Behind a travelling column, a floor is needed for a hydraulic unit of about 1 t with its oil, 900 x 600 mm, and a control cabinet of about 350 kg, 500 x 1,100 mm, with a gangway beside it; 12 a year. Measured across and back from the left joist's outer front corner, two joists 2,050 mm long lie at 0 to 60 and 1,120 to 1,180 mm across, the unit is centred at 590 / 370 and the cabinet at 335 / 1,480, and a guard panel of 125 kg stands at 1,390 across. Cables enter the cabinet through its floor at 125 to 385 / 1,010 to 2,005 and the unit's two leads rise at 510 and 670 / 820, supply hoses come up at 1,200 to 1,400 / 630 to 930, and a moving hood passes 1,457 mm across.

One plate of S235, 1,440 x 2,050 x 8 mm, with two bars of the same steel welded under it, makes the whole floor. It covers the joists' full length and ends 17 mm short of the moving hood.

The heaviest load is the hydraulic unit. Its stiff frame ends 80 mm from each joist, so each side bends the plate with 4.9 kN x 80 mm = 392 N m. Over the unit's 600 mm depth that is 61 N/mm2.

The cabinet is lighter but would bend a plain plate more. Its cable opening cuts the plate off from the left joist, so half its weight, 1.7 kN, would hang 535 mm from the right one: 910 N m, or 78 N/mm2 over 1,100 mm. The steel would bear that, but the cabinet's front edge would sag about 9 mm and the cabinet would lean into the gangway. So two bars, 30 mm square, run under the plate from joist to joist, centred 970 and 2,030 mm back. Each takes 0.85 kN near the middle of its 1,060 mm span: 225 N m. Even without the plate's help that is 50 N/mm2 and a sag of 1.5 mm.

The bars are 1,056 mm long, so that they drop between the joists with the deck. The rear bar's ends are then welded to the joists, which closes the 2 mm left there. The front bar lies 10 mm over a cable tray, where no torch reaches its ends; it is welded to the plate along both sides, and the plate passes the 0.43 kN at each end on to the joists. The rear bar stands 10 mm behind the cable opening and is welded to the plate along its far side, which leaves room for the opening's edge trim.

The thickness also serves the screws. Eight tapped M8 holes hold unit, cabinet and guard, and 8 mm gives each a full diameter of thread, so no nuts are needed underneath.

All openings are laser-cut with the outline: 260 x 995 mm under the cabinet, 200 x 300 mm for the hoses, and two holes of 60 mm for the unit's leads. The two large ones have rounded corners, which keep cracks from starting there. The cut edges are sharp, so every opening gets edge trim before hoses and cables are drawn in. The plate stays flat, is welded to the joists and painted with them; the gangway's top coat has grit in it, as smooth paint is slippery under dripped oil.

The hose opening lies at the end of the gangway, and without a cover a foot can go through beside the hoses. The cover is a piece of its own and is asked of its designer: 6 mm plate in two halves, 200 x 360 mm in all, cut out round the hoses and reaching from 1,170 mm across to the guard at 1,370 mm, with the gangway's top coat. The deck has four tapped M6 holes for it, at 1,200 and 1,340 / 615 and 945. Nobody uses the gangway until the cover is on.

CAD program (CadQuery, mm):

```python
"""Service deck, in the machine's coordinates: x runs across, y back and z up.

The left joist's outer front corner lies at x = -1700, y = 1750, and the deck's top at z = 1378.
"""

import cadquery as cq

SLIDE_TOP = 1100
DECK_BEAM = (100, 150, 12.5)
JOIST = (60, 120, 4)
DECK_T = 8
JOIST_Z = SLIDE_TOP + DECK_BEAM[1]
DECK_Z = JOIST_Z + JOIST[1] + DECK_T
PLATFORM_W, PLATFORM_Y, SERVICE_X = 1180, (1750, 3560), -1700
SERVICE_DECK = ((SERVICE_X, -260), (PLATFORM_Y[0], 3800))
SERVICE_HOSES = ((-500, -300), (2380, 2680))
TAIL_GUARD_AT = cq.Plane((SERVICE_DECK[0][1] - 50, PLATFORM_Y[0], DECK_Z), (0, 1, 0), (0, 0, 1))
TAIL_GUARD_BOLTS = [(x, y) for x in (380, 1650) for y in (-35, 35)]
CABINET = (1100, 500, 1800)
POWER_PACK = (900, 600, 500)
POWER_PACK_AT = cq.Plane((SERVICE_X + PLATFORM_W / 2, 2120, DECK_Z), (1, 0, 0), (0, 0, 1))
CABINET_AT = cq.Plane((-1365, 3230, DECK_Z), (0, 1, 0), (0, 0, 1))
CABLE_ENTRY = ((-470, 525), (-50, 210))
PACK_LEADS = [(-1190, 2570), (-1030, 2570)]
COVER_SCREWS = [(x, y) for x in (-500, -360) for y in (2365, 2695)]  # M6, for the cover of the hose opening
CROSS_BAR, CROSS_BARS = (1056, 30), [(-1110, 2720), (-1110, 3780)]  # length and square; they carry the cabinet's ends
DECK_TOP = cq.Plane((0, 0, DECK_Z), (1, 0, 0), (0, 0, 1))  # the gangway's top coat has grit in it
DECK_UNDERSIDE = cq.Plane((0, 0, DECK_Z - DECK_T), (1, 0, 0), (0, 0, 1))


def about(middle, size):
    return middle - size / 2, middle + size / 2


def foot_bolts(size):
    """Hold down a bought enclosure of that size by its two lugs."""
    return [(0, y) for y in about(0, size[1] + 40)]


def rods(place, d, points):
    """A cylinder through the sheet at each point."""
    return cq.Workplane(place).pushPoints(points).circle(d / 2).extrude(-DECK_T)


def plate(place, u, v):
    """A piece of the sheet between the limits u and v."""
    return (
        cq.Workplane(place)
        .moveTo(sum(u) / 2, sum(v) / 2)
        .rect(u[1] - u[0], v[1] - v[0])
        .extrude(-DECK_T)
    )


def cross_bars():
    """The bars under the sheet, 2 short of the joist at each end."""
    return cq.Workplane(DECK_UNDERSIDE).pushPoints(CROSS_BARS).rect(*CROSS_BAR).extrude(-CROSS_BAR[1])


result = (
    plate(DECK_TOP, *SERVICE_DECK)
    .cut(rods(POWER_PACK_AT, 8, foot_bolts(POWER_PACK)))
    .cut(rods(CABINET_AT, 8, foot_bolts(CABINET)))
    .cut(rods(TAIL_GUARD_AT, 8, TAIL_GUARD_BOLTS))
    .cut(plate(CABINET_AT, *CABLE_ENTRY).edges("|Z").fillet(20))
    .cut(plate(DECK_TOP, *SERVICE_HOSES).edges("|Z").fillet(30))
    .cut(rods(DECK_TOP, 60, PACK_LEADS))
    .cut(rods(DECK_TOP, 6, COVER_SCREWS))
    .union(cross_bars())
)
```
